The star of a table-top robot cell is its vacuum gripper, a ribbed cushion that hangs from the wrist. Ours only has to look like one: dark blue, no air, no lifting. Make one, at 20 g or less, because its overhang loads a friction swivel.

Datum: the centre of its upper rim, with depth measured down the axis.

- The arm ends in a tongue 11.5 wide, 5 thick and 22 deep, centred on the axis. Above the rim the arm is 18.4 wide. It is cut first, from cast acrylic sheet sold as 5 mm, which is 4.1 to 5.9 thick; hose and clip are placed here for 5.
- A hose, 5 mm outside and soft, comes down parallel to the axis, 6.7 in front of the tongue's middle plane. Its end must stay in by itself.
- A hose clip stands on the tongue from 1.2 to 3.2 deep. It reaches up to 9.9 from the axis.

Visitors may push it with 4 N from the side or from above.

Ribs with deep folds, a hollow top and a single piece point to filament printing. PETG in blue needs no paint.

It prints with the rim on the bed and the cushion up. The mouth is 21 across and clears the clip by 0.6. Inside, the room widens to 23.6 and then closes in a 45° cone, which prints without support and saves weight.

Outside, two rounded ribs of 30.6 follow a flared rim, and a shallow dome ends the body at 29 mm.

The tongue's slot is 11.9 x 5.4 and 22 deep. The 0.4 of play leaves room for glue, and the slot's floor sets the depth. A tongue thicker than 5.4 wouldn't go in, so measure it before printing and set `ARM_T` to its thickness. Slot and hose hole follow, and even at 5.9 the mouth clears the clip, by 0.15. From about 11 mm down solid body holds the tongue's edges, and from about 14 mm its whole width, which takes the side push.

The hose hole starts at 5.3, narrows from 14 mm down, and is 4.5 for its last 6 mm. There it squeezes the hose by a tenth and holds it.

The part in CadQuery (millimetres):

```python
"""Gripper. The rim is z = 0 and the cushion points to +z, as it is printed; the hose comes in at +y."""

import cadquery as cq

HOSE_D = 5  # silicone hose 5 x 2, whose thick wall stays round in the bends at wrist and elbow
PORT_GRIP_D = 4.5
ARM_T = 5  # takes the thickness measured at the tongue
TONGUE_W = 11.5
TONGUE_L = 22
ENGRAVE = 0.3
CLIP_AXIS = 4.5
HOSE_OFF = ARM_T / 2 - ENGRAVE + CLIP_AXIS  # hose axis from the plate's middle
GRIP_D, GRIP_H = 30.6, 29
GRIP_RIBS, GRIP_FOLDS = (12, 20.5), (7, 16.5)
GRIP_TOP_D, GRIP_RIM_R, GRIP_WAIST_D, GRIP_FOLD_R = 31, 1.2, 27.5, 2
GRIP_SOLE_D, GRIP_SOLE_AT, GRIP_SOLE_R = 24, 26.5, 3.5  # the dome below it
GRIP_MOUTH_D, GRIP_LIP = 21, 4
GRIP_ROOM_D, GRIP_PLAY, GRIP_HOSE_D, GRIP_HOSE_DEPTH = 23.6, 0.4, HOSE_D + 0.3, 21
GRIP_HOSE_LEAD, GRIP_HOSE_CONE = 14, 1  # from here the hose hole narrows to squeeze the hose
ON_FLOOR = (True, True, False)

crest, waist, mouth, room = GRIP_D / 2, GRIP_WAIST_D / 2, GRIP_MOUTH_D / 2, GRIP_ROOM_D / 2
(rib_1, rib_2), (fold_1, fold_2) = GRIP_RIBS, GRIP_FOLDS
sole, shoulder = (GRIP_SOLE_D / 2, GRIP_SOLE_AT), GRIP_LIP + room - mouth


def corner(x, z):
    return cq.selectors.NearestToPointSelector((x, z, 0))


section = (
    cq.Sketch()
    .segment((0, GRIP_H), (0, shoulder + room))
    .segment((room, shoulder))
    .segment((mouth, GRIP_LIP))
    .segment((mouth, 0))
    .segment((GRIP_TOP_D / 2, 0))
    .segment((waist, fold_1))
    .arc((waist, fold_1), (crest, rib_1), (waist, fold_2))
    .arc((waist, fold_2), (crest, rib_2), sole)
    .edge(cq.Edge.makeTangentArc(cq.Vector(0, GRIP_H, 0), cq.Vector(1, 0, 0), cq.Vector(*sole, 0)))
    .assemble()
    .reset()
    .vertices(corner(waist, fold_1) + corner(waist, fold_2))
    .fillet(GRIP_FOLD_R)
    .reset()
    .vertices(corner(*sole))
    .fillet(GRIP_SOLE_R)
    .reset()
    .vertices(corner(crest, 0))
    .fillet(GRIP_RIM_R)
    .reset()
)

tongue = cq.Workplane("XY").box(TONGUE_W + GRIP_PLAY, ARM_T + GRIP_PLAY, TONGUE_L, centered=ON_FLOOR)
hose = (
    cq.Workplane("XZ")
    .polyline([
        (0, 0),
        (GRIP_HOSE_D / 2, 0),
        (GRIP_HOSE_D / 2, GRIP_HOSE_LEAD),
        (PORT_GRIP_D / 2, GRIP_HOSE_LEAD + GRIP_HOSE_CONE),
        (PORT_GRIP_D / 2, GRIP_HOSE_DEPTH),
        (0, GRIP_HOSE_DEPTH),
    ])
    .close()
    .revolve(360, (0, 0, 0), (0, 1, 0))
    .translate((0, HOSE_OFF, 0))
)

gripper = (
    cq.Workplane("XZ")
    .placeSketch(section)
    .revolve(360, (0, 0, 0), (0, 1, 0))
    .cut(tongue)
    .cut(hose)
)

result = gripper
```
